The saddle is the frame of a carriage that floats along a beam and carries an upright ram. Forty a year.

Datum: ram axis x 0, beam's front face y 0 (rearward), underside z 0.

- Beam: 222 deep, 355 high, upper edges cut at 45° from z 277. Pads, 80 across and 20 thick, on M16 × 1 screws: four on the slopes (x ±200, z 316), one in front (x 0, z 50).
- Ram guide: face y −57; M8 at x ±45, z 40, 150, 260; dowels 8 at x 0, z 140, 250. Its lower rear adjuster stands out 10 mm at x 0, z 95, and with its tether and a socket spanner needs a 40 mm hole.
- Rear arm: face y 239.5; M8 at x 0, z 318, 345. It pulls with 600 N, 214 mm from the roof's middle.
- Belt link: M6 at x 86, z 52, 86.
- Shock absorbers M14, 80 long, y 120, z 377, tips at x ±222. Stops 40 wide, up to z 383, reach x ±230.
- Covers: x ±255. Two posts for them stand on the crest, M6 at x ±190, y 90.

One stiff piece has to wrap over the beam and hold pads at three angles. Milled from solid it would be mostly chips, and 40 a year repay a pattern, so it is a sand casting in A356 with one core. Seats, joint faces, holes and end notches are machined.

The roof follows the beam's slopes at 26 mm, which leaves room for the pads. Its walls are 20 mm thick and give each roof pad's screw 18 mm of thread. The apron in front is 31 mm thick and takes the guide's screws and dowels.

The rear arm bends the crest with 600 × 214 = 128 N m. So the crest is 22 mm thick and stays whole for 220 mm between two small windows, into which the shock absorbers' tails run. Their bores lie in the crest's thickness.

At 484 mm over the crest the saddle would hit the stops, so notches 48 mm wide are cut back to x ±214, 16 mm clear of them.

CAD program (build123d, mm):

```python
"""Saddle."""

import math
from build123d import *

RAM_Y = -132
TRAVEL = {"Y": (-455, 755), "X": (-451, 459), "Z": (-185, 525)}  # the measuring travel, and 5 more to each shock absorber or buffer
ABSORBER = {"Y": dict(thread=20, body=130, stroke=50, rod=6, cap=(18, 12), nut=(30, 10)),
            "X": dict(thread=14, body=80, stroke=25, rod=4, cap=(12, 8), nut=(21, 7))}
STROKE = {axis: ABSORBER[axis]["stroke"] if axis in ABSORBER else 0 for axis in TRAVEL}
SLAB_W = 1400
FLANK = SLAB_W / 2
FLANK_PAD_Z = -90
SKIN = 1.5
LARGE = dict(name="Large", d=80, h=20, disc=5, port=11, ball=12, thread=16, screw=50, rings=(33.5, 17), tether=(24, 38.5), stack=(12.5, 6.2, 9, 7.2), pocket=13)
TETHER_D = 4
PAD_ROOM = 26  # from a track to the wall that carries a large pad
ADJUSTER_ROOM = 40  # round a rear ram adjuster, its tether and a socket spanner
STRIKE_Z = 22
READER_TOP = 17.5
STOCK = 3
DOWEL_PRESS = 7.98
FOOT_PADS_Y = (-283, 537)
BEAM_D = 222
BEAM_H = 355
EAVES = 277
BEAM_SOLE = 160
ROOF = BEAM_H - EAVES
UNDERCUT_Z = 30
UNDERCUT_SLANT = 60
UNDERCUT_SLOPE = math.tan(math.radians(UNDERCUT_SLANT))
UNDERCUT_TOP = UNDERCUT_Z + (BEAM_D - BEAM_SOLE) * UNDERCUT_SLOPE
X_STOP_Y = 120
TAIL = (125, 285)
LID_Z = 480
SADDLE_X, SADDLE_WALL, CREST_Z, APRON_X, ROOF_PAD_X, FRONT_PAD_Z = 240, 20, (366, 388), 100, 200, 50
GUIDE_W, GUIDE_WALL, GUIDE_Z, RAM_PADS_Z, TWIN_PAD_X = 150, 15, (15, 416), (95, 385), 21
APRON_Y = RAM_Y + GUIDE_W / 2
ARM_Y = BEAM_D + READER_TOP
GUIDE_SKIM, CREST_NOTCH = 0.5, (214, 48)  # what is milled off the guide's back; where the stop blocks run into the saddle, and how wide
CREST_WINDOW_X, CREST_WINDOW_Y = (110, 160), (95, 155)  # for a hose and a shock absorber's tail; between the two, the crest carries the keeper arm's moment
SADDLE_PARTING = EAVES + (PAD_ROOM + SADDLE_WALL) * math.sqrt(2) + APRON_Y - 2 * STOCK
RAM_W = 85
X, Y, Z = Vector(1, 0, 0), Vector(0, 1, 0), Vector(0, 0, 1)
CUT, KEEP = Mode.SUBTRACT, Mode.INTERSECT
PITCH = {2: 0.4, 3: 0.5, 4: 0.7, 5: 0.8, 6: 1, 8: 1.25, 10: 1.5, 20: 2.5}
CLEAR = {3: 3.4, 4: 4.5, 5: 5.5, 6: 6.6, 8: 9, 10: 11}
LEAD_IN, BOTH = 0.5, (-1, 1)


def at(x, y, z, up=Z, along=None):
    """A place whose z points along up. A screw's seat has its origin under the head."""
    return Location(Plane((x, y, z), x_dir=along, z_dir=up))


def within(frames, places):
    return [frame * place for frame in frames for place in places]


def mirrored(half):
    return [*half, *[(-c[0], *c[1:]) for c in half[::-1]]]


def outline(*corners):
    """A sketch through corners (u, v) or (u, v, radius)."""
    area = sum(a[0] * b[1] - b[0] * a[1] for a, b in zip(corners, (*corners[1:], corners[0])))
    with BuildSketch() as sketch:
        Polygon(*[c[:2] for c in corners[::1 if area > 0 else -1]], align=None)
        for c in corners:
            if len(c) > 2 and c[2]:
                fillet(sketch.vertices().sort_by_distance((c[0], c[1], 0))[0], c[2])
    return sketch.sketch


def oblong(u0, u1, v0, v1, r=0):
    return outline((u0, v0, r), (u1, v0, r), (u1, v1, r), (u0, v1, r))


def prism(plane, sketch, start, end, mode=Mode.ADD, taper=0):
    """Extrudes a sketch between two offsets of a plane."""
    if end < start and taper:
        plane, sketch, start, end = Plane(plane.origin, plane.x_dir, -plane.z_dir), sketch.mirror(Plane.XZ), -start, -end
    return extrude(plane.offset(start) * sketch, amount=end - start, dir=plane.z_dir, taper=taper, mode=mode)


def along_x(sketch, start, end, mode=Mode.ADD, taper=0):
    return prism(Plane.YZ, sketch, start, end, mode, taper)


def along_y(sketch, start, end, mode=Mode.ADD, taper=0):
    return prism(Plane.XZ, sketch, -start, -end, mode, taper)


def along_z(sketch, start, end, mode=Mode.ADD, taper=0):
    return prism(Plane.XY, sketch, start, end, mode, taper)


def round_bar(d, start, end, places=(Location(),), mode=Mode.ADD):
    with Locations(*[p * Pos(0, 0, (start + end) / 2) for p in places]):
        Cylinder(d / 2, abs(end - start), mode=mode)


def bore(d, start, end, places=(Location(),)):
    round_bar(d, start, end, places, CUT)


def clearance(seats, size, grip, skip=0, spot=None):
    """Clearance holes under screw heads; spot is the diameter and height of a counterbore."""
    bore(CLEAR[size], -skip, -skip - grip, seats)
    if spot:
        bore(spot[0], 0, spot[1], seats)


def tapped(seats, size, depth, skip=0, blind=True):
    """Tapped holes that begin skip under the seats. A blind one is drilled three pitches deeper."""
    bore(size, -skip, -skip - depth, seats)
    if blind:
        bore(size - PITCH[size], -skip, -skip - depth - 3 * PITCH[size], seats)


def lead_in(seats, d):
    with Locations(*seats):
        Cone(d / 2, d / 2 + LEAD_IN, LEAD_IN, align=(Align.CENTER, Align.CENTER, Align.MAX), mode=CUT)


def dowel_holes(seats, d, depth):
    """They go along the seats' z, or against it if depth is negative."""
    bore(d, 0, depth, seats)
    lead_in(within(seats, [Rot(180 * (depth > 0), 0, 0)]), d)


def tethers(pad, places):
    """The seats of the shoulder screws that keep pads on their carriers and leave them free to rock; each takes one of its pad's two holes."""
    radius, z = pad["tether"]
    pairs = [sorted((place * Pos(0, s * radius, z) for s in BOTH), key=lambda seat: (round(seat.position.Z), -round(abs(seat.position.X)), seat.position.Y)) for place in places]
    return [pair[place in TETHERED_ABOVE] for place, pair in zip(places, pairs)]


def tether_holes(pad, places):
    bore(TETHER_D + 1.2, 0, pad["h"] - pad["tether"][1], tethers(pad, places))
    if pad is LARGE:
        bore(9, 0, 30, tethers(pad, places))


INWARD = list(zip(FOOT_PADS_Y, (Y, -Y)))
FLANK_PADS = [at(FLANK, y, FLANK_PAD_Z, X, way) for y, way in INWARD]
ROOF_NUT = 44
ROOF_PADS = [at(s * ROOF_PAD_X, BEAM_D / 2 + side * (BEAM_D - ROOF) / 2, EAVES + ROOF / 2, Z + Y * side, X * -s) for s in BOTH for side in BOTH]
FRONT_PADS = [at(0, 0, FRONT_PAD_Z, -Y, -X)]
REAR_PADS = [at(0, (BEAM_SOLE + BEAM_D) / 2, (UNDERCUT_Z + UNDERCUT_TOP) / 2, Y * UNDERCUT_SLOPE - Z, -X)]
TETHERED_ABOVE = FLANK_PADS + REAR_PADS
X_REACH = SADDLE_X + 15
X_ABSORBERS = [at(s * (X_REACH - STROKE["X"] - ABSORBER["X"]["cap"][1]), X_STOP_Y, BEAM_H + STRIKE_Z, X * s, Y) for s in BOTH]
X_LINK_SCREWS = [at(86, APRON_Y, z, -Y) for z in (52, 86)]
RAM_PADS = [at(x, RAM_Y + y, z, up, way) for z, way in zip(RAM_PADS_Z, (Z, -Z)) for x, y, up in (
    (-RAM_W / 2, 0, -X), (RAM_W / 2, 0, X), (-TWIN_PAD_X, -RAM_W / 2, -Y), (TWIN_PAD_X, -RAM_W / 2, -Y), (0, RAM_W / 2, Y))]
GUIDE_SCREWS = [at(45 * s, APRON_Y - GUIDE_WALL + GUIDE_SKIM, z, -Y) for s in BOTH for z in (40, 150, 260)]
GUIDE_DOWELS = [at(0, APRON_Y, z, Y) for z in (140, 250)]
ARM_SCREWS = [at(0, TAIL[1] - SKIN - 10, z, Y) for z in (318, 345)]
LID_SCREWS = [at(190 * s, 90, LID_Z) for s in BOTH]


def roof_line(gap, z, side):
    """The point at height z on the line that runs gap over the front (-1) or rear (1) roof track."""
    return BEAM_D / 2 + side * (BEAM_D / 2 + EAVES + gap * math.sqrt(2) - z), z


def saddle_inside():
    rise, back = EAVES + PAD_ROOM * math.sqrt(2), ARM_Y + 2 * STOCK
    return [(back, rise + BEAM_D - back), (*roof_line(PAD_ROOM, CREST_Z[0], 1), 10), (*roof_line(PAD_ROOM, CREST_Z[0], -1), 10), (-PAD_ROOM, rise - PAD_ROOM, 20)]


def saddle_front():
    return outline(*mirrored([(APRON_X - 22, GUIDE_Z[0], 8), (APRON_X, 50, 20), (APRON_X + 4, 238, 30), (SADDLE_X + 5, SADDLE_PARTING), (SADDLE_X + 2, CREST_Z[1] + STOCK)]))


def saddle_casting():
    """A roof that rides on the beam's two upper tracks, with an apron for the ram guide and a boss for the keeper arm."""
    out, top, front, back, ends = PAD_ROOM + SADDLE_WALL, CREST_Z[1] + STOCK, APRON_Y - 2 * STOCK, ARM_Y + 2 * STOCK, (-SADDLE_X - 10, SADDLE_X + 10)
    with BuildPart() as saddle:
        along_x(outline((APRON_Y - 1, GUIDE_Z[0]), (front, SADDLE_PARTING), roof_line(out, top, -1), roof_line(out, top, 1), roof_line(out, GUIDE_Z[0], 1)), *ends)
        along_y(saddle_front(), front, back + 10, KEEP)
        along_y(outline(*mirrored([(32, 290), (30, 360, 4)])), 180, back + 10)
        along_x(outline(*saddle_inside(), (-PAD_ROOM, 0), (back + 30, 0), (back + 30, top), (back - 2.4, top)), *ends, CUT)
        for s in BOTH:
            along_z(oblong(*[s * x for x in CREST_WINDOW_X], *CREST_WINDOW_Y, 15), top, CREST_Z[0] - 1, CUT, 2)
    return saddle.part


def crest_notches():
    floor, width = CREST_NOTCH
    return [oblong(s * floor, s * (SADDLE_X + 20), X_STOP_Y - width / 2, X_STOP_Y + width / 2, 7) for s in BOTH]


with BuildPart() as saddle:
    add(saddle_casting())
    along_z(oblong(-2 * SADDLE_X, 2 * SADDLE_X, APRON_Y, ARM_Y), 0, CREST_Z[1], KEEP)
    bore(LARGE["thread"], 0, -APRON_Y, ROOF_PADS + FRONT_PADS)
    bore(36, ROOF_NUT, ROOF_NUT + 10, ROOF_PADS)
    tether_holes(LARGE, ROOF_PADS + FRONT_PADS)
    bore(ADJUSTER_ROOM, 0, 70, [RAM_PADS[4]])
    tapped(GUIDE_SCREWS, 8, -APRON_Y - PAD_ROOM, GUIDE_WALL - GUIDE_SKIM, False)
    dowel_holes(GUIDE_DOWELS, DOWEL_PRESS, -APRON_Y - PAD_ROOM)
    clearance(X_LINK_SCREWS, 6, -APRON_Y - PAD_ROOM)
    tapped(ARM_SCREWS, 8, 13, ARM_SCREWS[0].position.Y - ARM_Y)
    tapped(LID_SCREWS, 6, CREST_Z[1] - CREST_Z[0], LID_Z - CREST_Z[1], False)
    for notch in crest_notches():
        along_z(notch, CREST_Z[0], CREST_Z[1], CUT)
    bore(ABSORBER["X"]["thread"], 0, -ABSORBER["X"]["body"], X_ABSORBERS)

result = saddle.part
```
